A diffusion pump's upper ring jet needs a hood that turns oil vapour, at about 240 °C, downwards and outwards; the same part carries the 90 mm central tube that feeds the top nozzle. It rests on the flat top of the tier below, which is the datum and has a 93 mm hole for the tube and an outer edge rounded to 8 mm: that tier's neck is 148 mm across with twelve 25 mm vapour holes from 24.5 to 49.5 mm down, then slopes out to a rounded shoulder of 112 mm radius about 76 mm down and is nearly upright below it. The tube reaches from 627 mm below the datum to 228 mm above and passes the stack's clamping force down into this part, which leaves with the tube through a 501 mm inlet for washing and is needed 200 times a year.

The hood has to sit square, because its seat fixes both the nozzle's gap and the height of the tube. Its flat end therefore bears on the lower tier over a ring 19.5 mm wide, and a 17 mm collar with 0.5 mm a side centres it on the neck. The collar stops 7.5 mm above the vapour holes.

From the collar a plain cone opens to a 140 mm lip radius, 100 mm below the seat. It passes the shoulder at about 5 mm and ends 26 mm from the wall beneath, so the vapour is throttled first and then expands into a fast jet. The throat has about 3,700 mm² against 5,900 in the twelve holes, so the throat meters the flow.

It is spun from 2 mm DC01, opening one way so that it leaves the mandrel. The 90.2 mm end hole fits the tube closely for welding, and the weld carries the clamping force into the seat. Nickel plating follows.

CAD program (CadQuery, mm):

```python
"""Upper tier, drawn upside down: z = 0 is the seat on the tier below,
and z grows towards the lip, which is downwards in the pump."""

import math

import cadquery as cq

FIT_UP = 0.1
SHEET, CORNER = 2, 6
SLIP = 0.5
TUBE_R = 45
MIDDLE_NECK = 72
UPPER = [(TUBE_R + FIT_UP, 0), (MIDDLE_NECK + SHEET + SLIP, 0), (MIDDLE_NECK + SHEET + SLIP, 17), (140, 100)]

profile = UPPER
t = SHEET

(tube_r, _), (neck_r, _), (_, neck_z), (rim_r, rim_z) = profile
lean = math.atan2(rim_r - neck_r, rim_z - neck_z)  # flare angle from the vertical

# The sheet lies below and outside the profile
outside = [
    (rim_r + t * math.cos(lean), rim_z - t * math.sin(lean)),
    (neck_r + t, neck_z - t * math.tan(lean / 2)),
    (neck_r + t, -t),
    (tube_r, -t),
]


def bends(radius, z_min, z_max):
    """Picks the circular edges of one radius between two heights."""
    return lambda e: abs(e.radius() - radius) < 1e-4 and z_min < e.Center().z < z_max


piece = (
    cq.Workplane("XZ")
    .polyline(profile + outside)
    .close()
    .revolve(360, (0, 0, 0), (0, 1, 0))
)

# Both bends keep the sheet thickness: CORNER inside, CORNER +/- t outside
piece = piece.edges("%CIRCLE").filter(bends(neck_r, -1, neck_z + 1)).fillet(CORNER)
piece = piece.edges("%CIRCLE").filter(bends(neck_r + t, -t - 1, 0)).fillet(CORNER + t)
piece = piece.edges("%CIRCLE").filter(bends(neck_r + t, neck_z - t, neck_z)).fillet(CORNER - t)

result = piece
```
